A small clamp hangs between two plastic cheeks on a sprung bar, and this is the pin at each end of it. The bar is a steel tube, 50.6 mm long with a 2.2 mm bore, whose ends are rolled in to 1.86 mm after the pins are inside; measured from its middle, each pin's tip must rest at 27.8 mm in a round-topped slot 1.9 mm wide, which begins at about 25.8 mm, and a coil spring of 1.9 mm outside diameter, with its end at 7.8 mm, pushes it there. For assembly the pin is pressed back by 2.5 mm, it must not fall out of the tube before that, and it carries 7 N in use and up to 20 N as a phone is pushed in; the yearly need is 60,000.

The rolled end has to let the tip through and stop the rest, so the pin needs two diameters: 1.8 mm for the tip and 2.1 mm for the body, which slides in the 2.2 mm bore. The step between them is a short cone that stops behind the rolled end.

So small a step doesn't justify turning 60,000 pins. I cut them from 304 stainless wire, reduce and point the tip in one blow, and tumble them to take off the burrs.

The pin is 20 mm long, from the spring's end to the slot's. Most of that is body, which guides it so that it can't tilt and jam. The tip is 3.6 mm long, enough to cross the gap and stand 2 mm deep in the cheek, and its end is chamfered by 0.3 mm to find the slot. At 20 N, acting 1.5 mm from the tube's end, it bends with 30 N mm, about 52 MPa, far below the steel's yield.

The model, in build123d:

```python
"""Pivot."""

from build123d import *

PIVOT_D = 1.8
PIVOT_L = 20
PIVOT_BODY_D = 2.1
PIVOT_TIP_L = 3.6
LEAD_IN = 0.3


def turned(*points):
    """The half section through (radius, height) points, for a revolve about Z; a third number rounds that corner."""
    with BuildSketch(Plane.XZ) as section:
        Polygon(*[point[:2] for point in points], align=None)
        for *corner, radius in [point for point in points if len(point) == 3]:
            fillet(section.vertices().sort_by_distance(corner)[0], radius)
    return section.sketch


def pivot_outline():
    """(radius, height) points from the spring's end to the tip."""
    r, body, shoulder = PIVOT_D / 2, PIVOT_BODY_D / 2, PIVOT_L - PIVOT_TIP_L
    return [(0, 0), (body, 0), (body, shoulder - 0.5), (r, shoulder), (r, PIVOT_L - LEAD_IN), (r - LEAD_IN, PIVOT_L), (0, PIVOT_L)]


with BuildPart() as pin:  # its shoulder stops behind the tube's rolled end
    revolve(turned(*pivot_outline()), Axis.Z)

result = pin.part
```
